A carton gripper presses each carton down onto its fork. You design the plate that does the pressing; we need 200 a year.

It hangs on the foot of a guided air cylinder. Datum is the centre of three grip strips, X across the gripper, Y toward the robot. The strips are self-adhesive rubber, 280 × 25 × 4 mm, along X, at Y = 0 and ±53. The cylinder's foot is a block of 90 × 26 mm centred at Y = -33, with two M5 threads at X = ±37. Screws come from below and must not touch the carton.

The cylinder pushes with 480 N, several times a minute. There is room for 340 × 180 mm, and for 60 mm above the foot's underside. Cartons must not be cut or marked. Packing hall, wiped down with damp cloths.

The 480 N enter through a 90 mm foot and must spread along 280 mm of rubber, so the plate has to be stiff, light and smooth at its edges.

I fold it from 2 mm stainless 304: a pan of 300 × 140 mm with walls 17 mm high. The walls make it about 50 times as stiff along its length as the flat sheet, and hold the lengthwise stress near 25 MPa. Across, the flat floor works harder, since the foot sits 33 mm off the strips' centre. With 160 N on each strip, the two beyond the foot's edge bend the floor there by 160 × (20 + 73) = 14,900 N mm. The foot's 90 mm and some 30 mm of sheet on either side (section modulus 100 mm³) take that at about 150 MPa; 304 yields at about 210 MPa. The walls turn up, away from the carton, so only rounded bends face the cardboard. The corners stay open, which needs no welding. Hands wipe the cut edges there and along the walls' tops, and plain cut sheet would be sharp: before folding, these edges are broken by 0.5 mm on both sides and the walls' upper corners rounded to 3 mm.

Two 5.5 mm holes sit at X = ±37, Y = -33. That is between two strips, and button heads 2.75 mm high stay inside the rubber's 4 mm. Stainless needs no paint that could rub off on cartons.

The part in build123d (millimetres):

```python
"""Presser tray."""

from collections import namedtuple
from math import atan2, degrees, dist
from build123d import *

PITCH = {3: 0.5, 4: 0.7, 5: 0.8, 6: 1, 8: 1.25, 10: 1.5, 12: 1.75, 16: 2, 20: 2.5}
TAP_DRILL = {3: 2.5, 4: 3.3, 5: 4.2, 6: 5, 8: 6.8, 10: 8.5, 12: 10.2, 16: 14, 20: 17.5}
CLEAR = {3: 3.4, 4: 4.5, 5: 5.5, 6: 6.6, 8: 9, 10: 11, 12: 13.5, 16: 17.5, 20: 22}
PORT = 12
PORT_PITCH = 1.5
PORT_THREAD = 13
PORT_DRILL = PORT - PORT_PITCH
LEAD_IN = 1
BEAM_W = 30
CROSS_Y = (-395, -145)
PRESSER_SECTION = (62, 38)
PRESSER_Y = CROSS_Y[0] + (BEAM_W + PRESSER_SECTION[1]) / 2
TRAY, TRAY_RIM, TRAY_T, TRAY_Y, TRAY_SCREWS = (300, 140), 17, 2, -328, (-37, 37)
TRAY_CORNER, TRAY_BREAK = 3, 0.5  # radius of the walls' upper corners; break of the cut edges, which hands wipe
Cut = namedtuple("Cut", "kind side at size top depth cored frame", defaults=(0, 0, Location()))
FACE_LIFT, DRILL_POINT = 9, 0.3


def point(side, at, level):
    """A place given by two coordinates and a level along that side's axis."""
    k = "XYZ".index(side[1])
    return Vector(*at[:k], level, *at[k:])


def outward(side):
    return point(side, (0, 0), 1 if side[0] == "+" else -1)


def mouth(side, at, level):
    return Plane(point(side, at, level), x_dir=point(side, (1, 0), 0), z_dir=outward(side))


def tap_run_out(size):
    return 3 * PITCH[size]


def hole_profile(cut):
    """The corners (radius, z) of a round cut, from its mouth inward."""
    r, floor = cut.size / 2, -cut.depth
    if cut.kind == "seat":
        return [(r + LEAD_IN, 0), (r, -LEAD_IN), (r, floor), (0, floor)]
    if cut.kind == "lead-in":
        return [(r + LEAD_IN, 0), (r - LEAD_IN, -2 * LEAD_IN), (0, -2 * LEAD_IN)]
    if cut.kind == "tap":
        core, end = TAP_DRILL[cut.size] / 2, floor - tap_run_out(cut.size)
        return [(r, 0), (r, floor), (core, floor), (core, end), (0, end)]
    if cut.kind == "port":
        core, end = PORT_DRILL / 2, -PORT_THREAD - 2 * PORT_PITCH
        step = [(core, end), (r, end - 2 * DRILL_POINT * (core - r))] if r < core else []
        return [(PORT / 2, 0), (PORT / 2, -PORT_THREAD), (core, -PORT_THREAD), *step, (r, floor), (0, floor - DRILL_POINT * cut.size)]
    return [(r, 0), (r, floor), (0, floor - DRILL_POINT * cut.size * (cut.kind == "blind"))]


def machine(cuts):
    """Cuts features into the part that is being built. Kinds: face, seat (H7, with a lead-in), lead-in, pocket, slot (between its two places),
    drill, blind, ream, dowel (blind, reamed), tap, tap through, gland, port."""
    for cut in cuts:
        if cut.kind == "slot":
            (x0, y0), (x1, y1) = cut.at
            shape = Rot(0, 0, degrees(atan2(y1 - y0, x1 - x0))) * slot((0, 0), dist(*cut.at) + cut.size, cut.size)
            add(Solid.extrude(shape, (0, 0, -cut.depth)).moved(mouth(cut.side, ((x0 + x1) / 2, (y0 + y1) / 2), cut.top).location), mode=Mode.SUBTRACT)
            continue
        if cut.kind == "face" and isinstance(cut.size, tuple):
            tool = block((-cut.size[0] / 2, cut.size[0] / 2), (-cut.size[1] / 2, cut.size[1] / 2), (0, FACE_LIFT))
        elif cut.kind == "face":
            tool = rod("Z", (0, 0), cut.size, 0, FACE_LIFT)
        else:
            tool = turned([(0, 0), *hole_profile(cut)])
        add([tool.moved(cut.frame * mouth(cut.side, at, cut.top).location) for at in cut.at], mode=Mode.SUBTRACT)


def turned(profile):
    """A solid of revolution about Z from (radius, z) corners."""
    with BuildPart() as part:
        revolve(Plane.XZ * outline(profile), axis=Axis.Z)
    return part.part


def block(x, y, z):
    return Solid.make_box(x[1] - x[0], y[1] - y[0], z[1] - z[0], Plane((x[0], y[0], z[0])))


def rod(side, at, d, start, end):
    """A cylinder along an axis, between two levels."""
    return Solid.make_cylinder(d / 2, abs(end - start), mouth("+" + side, at, min(start, end)))


def outline(points, radius=0):
    """A closed polygon; a third number in a corner is its own radius."""
    face = Face(Wire.make_polygon([p[:2] for p in points]))
    for p in points:
        if r := (p[2] if len(p) > 2 else radius):
            face = face.fillet_2d(r, [face.vertices().sort_by_distance((*p[:2], 0))[0]])
    return face if face.normal_at().Z > 0 else -face


def slot(about, length, width):
    with BuildSketch() as sketch:
        with Locations(about):
            SlotOverall(length, width)
    return sketch.sketch.face()


def folded(points, t):
    """The section of a strip of thickness t, folded square at the corners of a line that runs along its right-hand face."""
    ways = [(Vector(b) - Vector(a)).normalized() for a, b in zip(points, points[1:])]
    lefts = [Vector(-w.Y, w.X) * t for w in ways]
    turns = [a.cross(b).Z for a, b in zip(ways, ways[1:])]
    shifts = [lefts[0], *[a + b for a, b in zip(lefts, lefts[1:])], lefts[-1]]
    right = [(*p, r) for p, r in zip(points, [0, *[2 * t if s > 0 else t for s in turns], 0])]
    left = [(p[0] + s.X, p[1] + s.Y, r) for p, s, r in zip(points, shifts, [0, *[t if s > 0 else 2 * t for s in turns], 0])]
    return outline(right + left[::-1])


def pan(size, depth, t, more=0):
    """A tray on z = 0 with four walls, open at the corners; the walls along X are higher by more."""
    a, b, relief = size[0] / 2, size[1] / 2, 2 * t + 1
    with BuildPart() as part:
        extrude(Plane.XZ * folded([(-a, depth), (-a, 0), (a, 0), (a, depth)], t), b - relief, both=True)
        extrude(Plane.YZ * folded([(-b, depth + more), (-b, 0), (b, 0), (b, depth + more)], t), a - relief, both=True)
    return part.part


TRAY_CUTS = [Cut("drill", "+Z", [(x, PRESSER_Y - TRAY_Y) for x in TRAY_SCREWS], CLEAR[5], TRAY_T, TRAY_T)]

with BuildPart() as part:
    add(pan(TRAY, TRAY_RIM, TRAY_T))
    fillet([edge for edge in part.edges().group_by(Axis.Z)[-1] if edge.length < TRAY_T + 0.1], TRAY_CORNER)
    # from the walls' tops the break runs on round their corners and down into the open corners
    chamfer([edge for edge in part.edges().group_by(Axis.Z)[-1] if edge.length > TRAY_T + 0.1], TRAY_BREAK)
    machine(TRAY_CUTS)

result = part.part
```
